The upper end of a small spring strut on a toy vehicle: it hangs the strut on the frame and closes its guide tube.

Distances run down the strut from the upper pivot.
- Pivot: a fixed 6 mm journal, 4.6 mm long between its shoulders. The strut swings 9° on it.
- Guide tube: begins at 9 mm, 9.82 mm across, and grows evenly to 10.0 mm at 17.5 mm.
- Spring collar: 18.4 mm across, its upper face at 17.5 mm. It needs a stop there.
- From 7 mm down, the mast's face lies 7.5 mm from the strut's axis. The strut slopes away past the mast's edge, so the mast ends short of the spring collar.

The push reaches 25 N when one wheel takes the whole laden vehicle. Lifting the vehicle pulls with about 3 N. The joint to the tube is never opened again. Four a vehicle make 120,000 a year.

One ABS moulding combines an eye and a socket. The eye has a 6.2 mm bore and is 4.4 mm wide at its neck, so it swings freely between the shoulders. Its 9.8 mm ring widens slightly into the socket.

The socket copies the tube's taper, 10.06 mm at the mouth and 9.88 mm at its inner end. That leaves an even 0.03 mm all round for glue, which is enough for a pull of 3 N and needs no thread in the mould. The push doesn't load the glue: the tube's end bears on a 1.5 mm roof.

Outside, the socket is 13 mm across, which leaves 1 mm to the mast. Its rim ends at 17.5 mm and is a 1.5 mm wide stop for the spring collar.

The socket opens along the strut and the eye across it, so the mould has one slide.

CAD program (OpenSCAD, mm):

```openscad
// Strut cap.

$fn = 96;

DRAFT = 1.0;
LEAST_DRAFT = 0.6;
WALL = 1.5;

EYE_T = 4.4;
EYE_D = 10;
EYE_BORE = 6.2;
STRUT_D = 10;
STRUT_TOP = 9;
STRUT_CAP = 17.5;

eps = 0.01;

// A round boss, d across at z0 and narrowing upward to z1.
// It runs on below z0 by extra, at the same draft.
module boss(d, z0, z1, taper = DRAFT, extra = 0) {
    translate([0, 0, z0 - extra])
        cylinder(
            h = z1 - z0 + extra,
            r1 = d / 2 + extra * tan(taper),
            r2 = d / 2 - (z1 - z0) * tan(taper)
        );
}

// A ring about y at the origin, on a neck that widens down toward z = root.
module eye(root) {
    high = EYE_D;
    foot = EYE_T / 2 + eps * tan(LEAST_DRAFT);
    tip = EYE_T / 2 - (high - root) * tan(LEAST_DRAFT);

    intersection() {
        rotate([90, 0, 0])
            linear_extrude(height = 10, center = true)
                difference() {
                    hull() {
                        circle(r = EYE_D / 2 - 0.1);
                        translate([0, root]) circle(r = EYE_D / 2 + 0.2);
                    }
                    circle(d = EYE_BORE);
                }

        // Drafted sides, with the foot sunk into the cap
        rotate([90, 0, 90])
            linear_extrude(height = 18, center = true)
                polygon([
                    [-foot, root - eps],
                    [foot, root - eps],
                    [tip, high],
                    [-tip, high]
                ]);
    }
}

difference() {
    union() {
        eye(WALL - STRUT_TOP);
        boss(STRUT_D + 3, -STRUT_CAP, WALL - STRUT_TOP);
    }
    // Socket on a drafted core pin, widest at its mouth
    boss(STRUT_D + 0.06, -STRUT_CAP, -STRUT_TOP, LEAST_DRAFT, eps);
}
```
